This piece closes the underside of a truck's operator console and fixes the console to the deck. Quantity: 150 a year.

Datum: the centre of the deck's cable opening, which is 180 x 60 with 20 corners.
- Four M6 threads in a steel shelf right under the deck: 155 to each side, at 0 and at 80 behind.
- The console's shell is 3 mm steel, 350 wide inside. Its front wall's inside is 117 ahead, with the corners cut off from 127 to 175 each side over the front 38.
- From 50 ahead forward, the shell overhangs the deck, its lower edge 78 above it. Behind that its sides reach down to the deck, and they end 60 behind.
- A rear panel's flange lies on this part and shares the two rear screws.

People hit the stop buttons with up to 200 N, backward, 240 above the deck.

One strip of 3.04 mm S235, bent twice into a step, does both jobs. The upper tread closes the overhang at 78 above the deck, the riser stands at 50 ahead, and the lower tread lies on the deck. Cut to fit the shell with 0.3 of play along its walls, it is welded inside and stiffens the shell's thin sides. All four corners of the upper tread are rounded to 3.5, the inside radius of the shell's bends, which keeps the play there too. Sharp corners would overlap those bends by 0.05 where the sides begin.

A 200 N push gives 48 N m about the deck. The lower tread runs back to 95, well past the shell, so the front screws have 95 of lever and carry about 250 N each, little for M6. The same extension puts the rear screws outside the shell, where a key reaches them and the rear panel can share them.

The cable opening repeats the deck's 180 x 60, so one edge trim lines both. Screw holes are 6.6. Laser cutting makes every hole in the flat, and the two bends have the same 3.5 inside radius.

CAD program (FreeCAD, mm):

```python
"""Console foot, in the truck's coordinates: the brief's datum is at (0, -335, 1332), on top of the deck, and ahead is -y."""

import math
import FreeCAD as App
import Part
from FreeCAD import Vector

T3 = 3.04
R3 = 3.5
CLEAR = {3: 3.4, 4: 4.5, 5: 5.5, 6: 6.6, 8: 9, 10: 11, 12: 13.5, 16: 17.5}
SIDES = (-1, 1)
DECK_Z = 1332
CONSOLE_PATH = [(128, -455, R3), (178, -415, R3), (178, -275)]
CONSOLE_Z, CONSOLE_TOP, CONSOLE_NECK_Y = 1410, 1605, -385
CONSOLE_SCREWS = [(s * 155, y) for y in (-335, -255) for s in SIDES]
CONSOLE_PASS, CONSOLE_WAY = (0, -335), (180, 60, 20)
XY = App.Placement()
YZ = App.Placement(Vector(0, 0, 0), App.Rotation(Vector(1, 1, 1), 120))  # x along y, y along z


def direction(a, b):
    return (Vector(*b[:2]) - Vector(*a[:2])).normalize()


def inset(points, by):
    """Corners (x, y, radius) of a polygon, moved to the left of its sides."""
    moved = []
    for a, b, c in zip([points[-1], *points], points, [*points[1:], points[0]]):
        u, v = direction(a, b), direction(b, c)
        p = Vector(*b[:2]) + Vector(-u.y - v.y, u.x + v.x, 0) * (by / (1 + u.dot(v)))
        moved.append((p.x, p.y, *(r - math.copysign(1, u.cross(v).z) * by for r in b[2:])))
    return moved


def outline(points, smaller=0):
    """A face from its corners (x, y) or (x, y, radius)."""
    if sum(a[0] * b[1] - a[1] * b[0] for a, b in zip(points, [*points[1:], points[0]])) < 0:
        points = points[::-1]
    points, corners = inset(points, smaller), []
    for a, b, c in zip([points[-1], *points], points, [*points[1:], points[0]]):
        p = Vector(*b[:2])
        u, v = direction(b, a), direction(b, c)
        if len(b) < 3 or b[2] <= 0:
            corners.append([p])
            continue
        half = math.acos(u.dot(v)) / 2
        run = b[2] / math.tan(half)
        corners.append([p + u * run, p + (u + v).normalize() * (b[2] / math.sin(half) - b[2]), p + v * run])
    edges = []
    for corner, after in zip(corners, [*corners[1:], corners[0]]):
        if len(corner) == 3:
            edges.append(Part.Arc(*corner).toShape())
        edges.append(Part.LineSegment(corner[-1], after[0]).toShape())
    return Part.Face(Part.Wire(edges))


def folded(path, t):
    """The section of a sheet that lies to the left of a path; a corner's third number is its inside radius."""
    ways = [direction(a, b) for a, b in zip(path, path[1:])]
    right, left = [], []
    for p, u, v in zip(path, [ways[0], *ways], [*ways, ways[-1]]):
        q = Vector(*p[:2]) + Vector(-u.y - v.y, u.x + v.x, 0) * (t / (1 + u.dot(v)))
        turns_left = u.cross(v).z > 0
        right.append((*p[:2], *(r + t * turns_left for r in p[2:])))
        left.append((q.x, q.y, *(r + t * (not turns_left) for r in p[2:])))
    return outline(right + left[::-1])


def whole(half):
    """A row of corners, after its mirror image."""
    return [(-p[0], *p[1:]) for p in half[::-1] if p[0]] + list(half)


def span(x0, x1, y0, y1, r=0):
    return outline([(x0, y0, r), (x1, y0, r), (x1, y1, r), (x0, y1, r)])


def opening(way, at=(0, 0)):
    """An oblong way for cables."""
    w, h, r = way[0] / 2, way[1] / 2, way[2]
    return span(at[0] - w, at[0] + w, at[1] - h, at[1] + h, r)


def holes(d, points, z):
    """Holes square to the deck, right through."""
    return [Part.makeCylinder(d / 2, 400, Vector(x, y, z - 200)) for x, y in points]


def pad(face, z0, z1, plane=XY):
    solid = face.translated(Vector(0, 0, z0)).extrude(Vector(0, 0, z1 - z0))
    return solid.transformed(plane.toMatrix())


def console_room():
    corners = [(*p[:2], R3 + T3 + 0.3) for p in CONSOLE_PATH[:2]]  # R3 once moved inward, to clear the shell's bends
    return outline(whole(corners + [(CONSOLE_PATH[2][0], -200)]), T3 + 0.3)


foot = pad(folded([(-460, CONSOLE_Z), (CONSOLE_NECK_Y, CONSOLE_Z, R3), (CONSOLE_NECK_Y, DECK_Z, R3), (-240, DECK_Z)], T3), -180, 180, YZ)
foot = foot.common(pad(console_room(), DECK_Z - 10, CONSOLE_TOP))
foot = foot.cut(pad(opening(CONSOLE_WAY, CONSOLE_PASS), DECK_Z - 1000, DECK_Z + 1000))
for hole in holes(CLEAR[6], CONSOLE_SCREWS, DECK_Z):
    foot = foot.cut(hole)

result = foot.removeSplitter()
Part.show(result)
```
